Low on the nose of a driverless vehicle, a removable skirt closes the body down toward the floor. It sits between the chassis posts and the bumper's rail.

Datum: floor under the vehicle's centre, x forward, y left, mm.
- It follows the body's outer outline: sides at y ±319.5 up to x 324.5, then straight to x 439.5, y ±187.5, then across the front.
- Side skirts end at x 299.5. The upper shell's lower edge is at z 120.5; two of its tabs tuck in behind the skirt.
- M4 threads in the posts: x 308, z 55 on both sides; y ±160, z 72 in front. Their heads stand at x 438 and y ±318. On the welded chassis they can be out by up to 0.5.
- Bumper rail: lies on the front face, with M4 screws at y ±160, z 44 through the skirt into the posts. Its lead has a 9 mm sleeve at y 60, z 44.
- Floor humps reach 8 and must be cleared by 10 more.

It gets kicked. 100 a year.

The outline has five flats and four bends, all parallel, so one strip of sheet can wrap the nose without a joint. I take 1.5 mm DC01, which exactly fills the space between the thread heads and the outer outline. Steel dents under a kick where a moulded skirt might crack, and 100 a year wouldn't repay a mould.

The strip runs from z 25 to z 120. That leaves 17 mm over an 8 mm hump and a fine gap under the shell. Its ends stop at x 300.5, 1 mm from the side skirts.

Four 6 mm holes take its own M4 screws. The 1 mm of play all round absorbs the spread of the welded chassis and of four bends. Two more at z 44 let the bumper's screws pass into the posts, so the sheet is clamped there and doesn't carry the bumper by itself. A 10 mm hole clears the lead's sleeve. Powder coat covers the cut edges too.

CAD program (FreeCAD, mm):

```python
"""Front skirt."""

import math

import FreeCAD as App
import Part
from FreeCAD import Vector

FORE = Vector(1, 0, 0)
BOTH = (1, -1)
WIDE = {4: 6, 5: 7, 6: 9, 8: 11}  # under collar heads, where bolted pieces take up the spread of welding and bending
FRAME_X = 438
FRAME_Y = 318
POST_X = 300
END_POST_Y = 160
SILL_Z = 55
SKIN, SKIN_HOLE = 1.5, WIDE[4]
BODY_X, BODY_Y = FRAME_X + SKIN, FRAME_Y + SKIN
CORNER_X, CORNER_Y = 115, 132
SEAM = 1
SKIRT_FOOT, SKIRT_TOP = 25, 120  # heights of its edges above the floor
SEAM_SCREW = 8  # from a seam to the screws beside it
SKIRT_SCREW_Z = 72
BUMPER_Z = 44
BUMPER_LEAD_Y = 60
BUMPER_SLEEVE = 9


def drill(shape, d, depth, points, way):
    """Holes that enter at points, from the side that way points to."""
    return shape.cut([Part.makeCylinder(d / 2, depth, Vector(*p), way * -1) for p in points])


def rounded(points, r):
    """The edges of an open line through points, with its corners rounded to r."""
    edges = []
    start = points[0]
    for a, b, c in zip(points, points[1:], points[2:]):
        u = (a - b).normalize()
        v = (c - b).normalize()
        half = u.getAngle(v) / 2
        p = b + u * (r / math.tan(half))
        q = b + v * (r / math.tan(half))
        middle = b + (u + v).normalize() * (r / math.sin(half) - r)
        edges += [Part.LineSegment(start, p).toShape(), Part.Arc(p, middle, q).toShape()]
        start = q
    edges.append(Part.LineSegment(start, points[-1]).toShape())
    return edges


def folded(near, t):
    """The section of a bent sheet: the metal lies left of the line near, which bends to the left. The inner radii are one thickness."""
    ways = [(b - a).normalize() for a, b in zip(near, near[1:])]
    sides = [Vector(-w.y, w.x, 0) for w in (ways[0], *ways, ways[-1])]
    far = [p + (a + b) * (t / (1 + a.dot(b))) for p, a, b in zip(near, sides, sides[1:])]
    edges = rounded(near, 2 * t)
    edges.append(Part.LineSegment(near[-1], far[-1]).toShape())
    edges += rounded(far[::-1], t)
    edges.append(Part.LineSegment(far[0], near[0]).toShape())
    return Part.Face(Part.Wire(edges))


def end_wrap(joint_x, z):
    """The section of a sheet that wraps the body's end, from side to side."""
    half = [(joint_x, BODY_Y), (BODY_X - CORNER_X, BODY_Y), (BODY_X, BODY_Y - CORNER_Y)]
    return folded([Vector(x, y, z) for x, y in [(x, -y) for x, y in half] + half[::-1]], SKIN)


SKIRT_SCREWS = [((POST_X + SEAM_SCREW, s * BODY_Y, SILL_Z), Vector(0, s, 0)) for s in BOTH] + [((BODY_X, s * END_POST_Y, SKIRT_SCREW_Z), FORE) for s in BOTH]


def end_skirt():
    sheet = end_wrap(POST_X + SEAM / 2, SKIRT_FOOT).extrude(Vector(0, 0, SKIRT_TOP - SKIRT_FOOT))
    for point, way in SKIRT_SCREWS:
        sheet = drill(sheet, SKIN_HOLE, SKIN, [point], way)
    return sheet


skirt = end_skirt()
skirt = drill(skirt, SKIN_HOLE, SKIN, [(BODY_X, s * END_POST_Y, BUMPER_Z) for s in BOTH], FORE)
skirt = drill(skirt, BUMPER_SLEEVE + 1, SKIN, [(BODY_X, BUMPER_LEAD_Y, BUMPER_Z)], FORE)

result = skirt
Part.show(result)
```
